- A small finder telescope is aimed by two screws. This part pushes it back against them from the opposite side.
- The finder's tube is anodised aluminium, 44 mm in diameter, and must not be scratched. While being aimed it slides and tilts against this part.
- The part is guided in a blind bore, 5.2 mm in diameter and 17.5 mm deep, with a 4.8 mm coil spring behind it. With the finder centred, the spring should be 13.85 mm long.
- The finder can move 2 mm toward the bore or away from it. It must never touch the bore's rim, and the part must not drop out.
- Spring force: 10 to 35 N over that movement.
- Outdoors; 3,000 a year.

It rubs on an anodised tube, so it has to be softer than the tube and slide dry: acetal. A 5 mm rod runs freely in the 5.2 mm bore and covers the end of the spring.

The length is the one real choice. With the finder centred, the spring leaves 17.5 - 13.85 = 3.65 mm of bore for the pin. At 6 mm long the pin stands out by 2.35 mm. When the finder moves 2 mm closer, 0.35 mm still separates it from the rim. When it moves 2 mm away, 1.65 mm of pin is still in the bore. A 5 mm pin would let the tube hit the rim.

Both ends are flat, so it can go in either way round. It is cut from rod and tumbled to take off the burrs.

The model, in FreeCAD:

```python
"""Plunger pin."""

import FreeCAD as App
import Part
from FreeCAD import Vector

BALL_D = 5
PLUNGER_L = 6  # the pin that presses the finder against its aiming screws

result = Part.makeCylinder(BALL_D / 2, PLUNGER_L, Vector(0, 0, 0), Vector(0, 0, 1))
Part.show(result)
```
